Inside a moving park figure, two long beams carry head and tail, and a cross beam carries them on the legs. A pair of these parts, one on each side of the long beams, ties all three together. Sizes are from the cross beam's centre.

- Cross beam: 50 mm square, passing through both parts.
- Long beams: 40 mm square, one above the other, from 25 to 65 mm and from 265 to 305 mm up. The parts lie against their flat sides.
- Load: the pair passes about 600 N m, about the cross beam's axis, from the long beams into the cross beam.
- One of the pair also carries a circuit board of 110 × 190 mm, centred 170 mm up, on four M3 screws spaced 100 × 180 mm. Both parts should be identical.
- Keep it light. It sits in a damp but covered space.
- Quantity: 80 a year.

A flat plate can reach all three beams, so I laser-cut it from 5 mm mild steel and weld it. It is 120 mm wide and 316 mm high.

At the bottom a notch, 50.4 mm wide, straddles the cross beam, with a leg 44 mm deep on each side. The 600 N m acts as a couple across the 50 mm beam: 12 kN, or 6 kN for each plate. Over a leg's 44 × 5 mm that is 27 MPa in shear.

The top edge stops 8 mm below the top of the upper beam, which leaves a ledge for a fillet weld. The width comes from the board: its screws are 100 mm apart, and each M3 hole then has 10 mm to the edge. The holes are tapped in the plate, so no nuts are needed behind it.

Between the beams a slot of 60 × 190 mm takes out 0.4 kg and leaves a 30 mm strip on each side.

CAD program (build123d, mm):

```python
"""Pelvis plate. It straddles the hip beam and ties both chords; the board is screwed to the right one."""

from build123d import *

THIN_PLATE = 5
CUT_PLAY = 0.4  # of a laser-cut hole over what is welded or set into it
COLUMN = 50
HIP = (40, 1135)  # x, z of the beam across the hips
CHORD = 40
DECK, TRUSS_GAP = HIP[1] + COLUMN / 2 + CHORD, 200  # top of the bottom chord, and the room above it
CEILING = DECK + TRUSS_GAP
PELVIS_W, PELVIS_DROP = 120, 44
BOARD = (110, 190)
BOARD_HOLES = (100, 180)
BOARD_Z = 1305


def grid(across, along, x=0, y=0):
    return [(x + i * across / 2, y + k * along / 2) for i in (-1, 1) for k in (-1, 1)]


def plate(sketch, thickness):
    with BuildPart() as p:
        extrude(sketch.sketch, amount=thickness, dir=(0, 0, 1))
    return p.part


top = CEILING + CHORD - 8 - HIP[1]
with BuildSketch() as s:
    with Locations((0, COLUMN / 2 - PELVIS_DROP)):
        RectangleRounded(PELVIS_W, top - COLUMN / 2 + PELVIS_DROP, 10, align=(Align.CENTER, Align.MIN))
    Rectangle(COLUMN + CUT_PLAY, COLUMN, mode=Mode.SUBTRACT)
    with Locations((0, BOARD_Z - HIP[1])):
        SlotOverall(BOARD[1], PELVIS_W / 2, rotation=90, mode=Mode.SUBTRACT)
    with Locations(*grid(*BOARD_HOLES, y=BOARD_Z - HIP[1])):
        Circle(3 / 2, mode=Mode.SUBTRACT)

result = plate(s, THIN_PLATE)
```
